Three of these set the air gap of a hoist's brake, and a mechanic must be able to correct it in steps below 0.2 mm while the hoist hangs. Each stands on a steel plate, 64 mm from the brake's axis, and screws into the magnet, whose face lies 18 mm above that plate when the linings are new and whose M12 x 1 thread is 14 mm deep; an M8 screw through the middle clamps all of it. A disc of 110 mm diameter turns beside it, a spanner can reach it up to 10 mm above the plate, and beyond that an armature with a 12.4 mm notch slides along it and pushes sideways with about 100 N; the gap must follow 2 mm of wear, and the hoists take 9,000 sleeves a year.

A hollow screw does both jobs: its outside thread sets the distance, and the clamping screw passes through its 8.5 mm bore. With a pitch of 1 mm, one flat of the hexagon moves the magnet by 0.17 mm.

The sleeve is 29 mm long, 18 between plate and magnet and 11 in the thread. The thread runs 2 mm further down the shank, so the sleeve can be screwed in by the 2 mm that the linings wear. The 12 mm shank leaves the armature's notch 0.2 mm a side.

The hexagon is 14 mm across flats and 6 mm high, which keeps it 4 mm below the armature, or 2 mm once the linings are worn. Its corners pass the disc by 0.9 mm; a 17 mm hexagon would touch it.

It is turned from drawn hexagon bar, so the flats need no milling. Free-cutting steel suits 9,000 small threaded pieces a year, and zinc protects them.

The model, in build123d:

```python
"""Brake sleeve."""

from build123d import *

BOLT_HOLE = 8.5
LINING_T = 3
POST_Z = 184
BRAKE_PLATE_T = 5.6
BRAKE_DISC_T = 4
ARMATURE_T = 7.6
BRAKE_GAP = 0.4
BRAKE_SLEEVE = 12
SLEEVE_HEX = (14, 6)
SLEEVE_THREAD = 11
ARMATURE_Z = POST_Z + BRAKE_PLATE_T + 2 * LINING_T + BRAKE_DISC_T
MAGNET_Z = ARMATURE_Z + ARMATURE_T + BRAKE_GAP
SLEEVE_FREE = MAGNET_Z - POST_Z - BRAKE_PLATE_T  # what stands out of the magnet


def rod(d, z0, z1, at=((0, 0),), mode=Mode.ADD):
    with Locations(*[(x, y, (z0 + z1) / 2) for x, y in at]):
        Cylinder(d / 2, abs(z1 - z0), mode=mode)


def bore(d, z0, z1, at=((0, 0),)):
    rod(d, z0, z1, at, Mode.SUBTRACT)


def turn(*points, mode=Mode.ADD):
    """Revolves an outline of (diameter, z) about z; a third number rounds that corner."""
    with BuildSketch(Plane.XZ) as half:
        with BuildLine():
            Polyline(*[(d / 2, z) for d, z, *_ in points], close=True)
        make_face()
        for d, z, r in (point for point in points if len(point) == 3):
            fillet(half.vertices().sort_by_distance((d / 2, z, 0))[0], r)
    revolve(half.sketch, axis=Axis.Z, mode=mode)


def shaft(start, *steps, lead=0.5, root=0):
    """A stepped shaft from z = start through (diameter, z of its end). High steps have a chamfer and the root radius, low ones are a short cone."""
    def edge(d, other, z, way):
        if d - other > 2 * lead + 1.8:
            return [(d - 2 * lead, z), (d, z + way * lead)][::way]
        if root and other - d > 2 * (root + lead) + 1:
            return [(d, z, root)]
        return [(d, z + 2 * way * (0.1 < d - other < 1.8))]

    points, z = [(0, start)], start
    sizes = [0, *(d for d, _ in steps), 0]
    for before, (d, end), after in zip(sizes, steps, sizes[2:]):
        points += edge(d, before, z, 1) + edge(d, after, end, -1)
        z = end
    turn(*points, (0, z))


FAR = 400  # past the end of any piece


def hexagon(flats, z0, z1, mode=Mode.ADD):
    with BuildSketch(Plane.XY.offset(z0)) as sketch:
        RegularPolygon(flats / 2, 6, major_radius=False)
    extrude(sketch.sketch, z1 - z0, mode=mode)


flats, high = SLEEVE_HEX
with BuildPart() as sleeve:
    shaft(0, (BRAKE_SLEEVE, SLEEVE_FREE + SLEEVE_THREAD))
    hexagon(flats, 0, high)
    bore(BOLT_HOLE, 0, FAR)

result = sleeve.part
```
